Design the lid of a research vehicle's battery tub. It also carries a sensor mast, and is lifted off with the mast on it. Dimensions in mm from the vehicle's centre.

- The tub's edge runs through (573, 265), (422, 450) and their mirror images.
- The tub's flange has M6 threads at x = 0 and ±365, y = ±426, and at (±488, ±332).
- Two mast rails, 30 wide, lie at y = ±220. Their brackets take M6 screws from above at x = -320, -26 and 320, y = ±250.
- Steel props, 16 wide, support the deck at x = ±138 and ±414, y = ±189 and ±252.
- The rails bring down up to 2 kN in all.
- A network switch is held by M5 at (380, 38) and (380, -118).
- A cable grommet for a 48 mm hole sits at (490, -120), an M6 earth screw at (490, -20).
- Only 5 mm is free below, above the battery.
- Dry weather; two a year.

The deck is lifted by hand or hoist together with the mast, so weight counts. In 5052-H32 at 3.04 mm it weighs about 7.5 kg; steel of that thickness would weigh 22.

It can be thin because the props carry the rails. Each rail's edge is only 8 or 9 mm from the nearest prop, so the sheet barely bends.

The outline and all holes are laser cut. Ten 6.6 mm holes take the flange screws. Nobody can hold a nut underneath, so the bracket and earth screws get self-clinching M6 nuts in 8.7 mm holes. These hang 4 mm down, within the 5 mm that is free. The switch stands on pressed-in M5 studs in 5 mm holes. The corners are rounded by 7 mm. A shallow band, 1.2 mm deep, is routed into the top along each side.

The model, in CadQuery:

```python
"""Deck."""

import cadquery as cq

SHEET = 3.04
BEND_R = 4
CLEAR = {3: 3.4, 4: 4.5, 5: 5.5, 6: 6.6, 8: 9, 10: 11, 12: 13.5}
CLINCH_HOLE, STUD_HOLE = 8.7, 5  # for self-clinching M6 nuts and M5 studs
SIDES = (-1, 1)
TUB_X, TUB_Y = 573, 450
TUB_SIDE_X, MODULE_Y = 422, 265
TUB_OUTLINE = [(TUB_X, MODULE_Y), (TUB_SIDE_X, TUB_Y), (-TUB_SIDE_X, TUB_Y), (-TUB_X, MODULE_Y),
               (-TUB_X, -MODULE_Y), (-TUB_SIDE_X, -TUB_Y), (TUB_SIDE_X, -TUB_Y), (TUB_X, -MODULE_Y)]
DECK_SCREWS = [(x, s * 426) for x in (-365, 0, 365) for s in SIDES] + [(e * 488, s * 332) for e in SIDES for s in SIDES]
DECK_EARTH = (490, -20)
RECESS = 1.2
DECK_GLAND = (490, -120)
DECK_GLAND_D = 48
PROFILE = 30
RAIL_Y = 220
RAIL_ANGLES_X = (-320, -26, 320)
ANGLE_HOLE = PROFILE / 2
SWITCH_AT, SWITCH_FEET = (380, -40), [(0, -78), (0, 78)]


def shifted(points, by):
    return [(x + by[0], y + by[1]) for x, y in points]


def mirrored_in_x(points):
    return [*points, *((-x, y) for x, y in reversed(points) if x)]


DECK_NUTS = [(x, s * (RAIL_Y + PROFILE / 2 + ANGLE_HOLE)) for x in RAIL_ANGLES_X for s in SIDES]

bead = mirrored_in_x([(378, 396), (432, 322), (405, 296), (250, 296), (205, 336)])
recess = (
    cq.Workplane("XY", origin=(0, 0, SHEET - RECESS))
    .polyline(bead).close()
    .extrude(RECESS)
    .edges("|Z").fillet(7)
)

deck = (
    cq.Workplane("XY")
    .polyline(TUB_OUTLINE).close()
    .extrude(SHEET)
    .edges("|Z").fillet(BEND_R + SHEET)
    .faces(">Z").workplane(origin=(0, 0, SHEET))
    .pushPoints(DECK_SCREWS).hole(CLEAR[6])
    .pushPoints([*DECK_NUTS, DECK_EARTH]).hole(CLINCH_HOLE)
    .pushPoints([DECK_GLAND]).hole(DECK_GLAND_D)
    .pushPoints(shifted(SWITCH_FEET, SWITCH_AT)).hole(STUD_HOLE)
    .cut(recess)
    .cut(recess.mirror("XZ"))
)

result = deck
```
